A 230 kg liquid tank stands in a welded cage with cut corners. Two rings of rails, joined by posts, form it: one just below the tank's floor, one about halfway up its side. This is the straight rail across each end of a ring.

- Length between the corner points of the ring's centreline: 510 mm.
- At both ends the next rail turns away by 35°, in the plane of the ring. It is 20 mm square outside.
- Four upright posts, 20 mm square, meet the rail at 85 and 255 mm either side of its middle.
- The tank's flat end lies 10 mm inside the upper rail.
- Load: a hard stop on a slope, 0.9 g: about 2,000 N from the tank, spread along the upper rail.
- Spray liquid and weather. 200 a year.

With 20 mm neighbours on all sides, the same square tube makes flush joints that a welder can close all round. It is S235, sawn to length.

Each end is cut at 17.5°, half the 35° turn. Both tubes then show the same cut face and meet edge to edge. The length is 510 mm on the centreline, so the outer side is about 6 mm longer and the inner side 6 mm shorter. The two mitres mirror each other, so the rail fits either end of the cage.

The wall is 1.5 mm. Taking the rail as supported only at its ends, 2,000 N spread over 510 mm gives 128 N·m. With a section modulus near 584 mm³ that is 218 MPa, only just under the 235 MPa yield, so I count on the two inner posts to take a share. A 2 mm wall would give more margin, at the price of mass. Powder coating comes after welding.

The part in build123d (millimetres):

```python
"""Cage end rail."""

import math
from build123d import *

def tan(degrees):
    return math.tan(math.radians(degrees))


TUBE = 20
SQUARE = dict(w=TUBE, h=TUBE, wall=2, r=3)
CAGE_SQUARE = dict(SQUARE, wall=1.5)  # rails and short posts
CAGE_END = 510
CAGE_ANGLE = 35


def outline(points, plane=Plane.XY, radius=0):
    with BuildSketch(plane) as sketch:
        Polygon(*points, align=None)
        if radius:
            fillet(sketch.vertices(), radius)
    return sketch.sketch


def discs(places, diameter, plane=Plane.XY):
    with BuildSketch(plane) as sketch:
        with Locations(*places):
            Circle(diameter / 2)
    return sketch.sketch


END_MITRE = CAGE_ANGLE / 2
length = CAGE_END
section = CAGE_SQUARE
mitres = (END_MITRE, END_MITRE)
holes = ()
top_holes = ()

w, h, wall, r = section.values()
with BuildPart() as tube:
    with BuildSketch(Plane.YZ):
        RectangleRounded(w, h, r)
        RectangleRounded(w - 2 * wall, h - 2 * wall, r - wall, mode=Mode.SUBTRACT)
    extrude(amount=length / 2 + w, both=True)
    ends = [(-length / 2 + y * tan(mitres[0]), y) for y in (w, -w)] + [(length / 2 - y * tan(mitres[1]), y) for y in (-w, w)]
    extrude(outline(ends), amount=h, both=True, mode=Mode.INTERSECT)
    for x, d in holes:
        extrude(discs([(x, 0)], d), amount=h, both=True, mode=Mode.SUBTRACT)
    for x, y, d in top_holes:
        extrude(discs([(x, y)], d), amount=h, mode=Mode.SUBTRACT)

result = tube.part
```
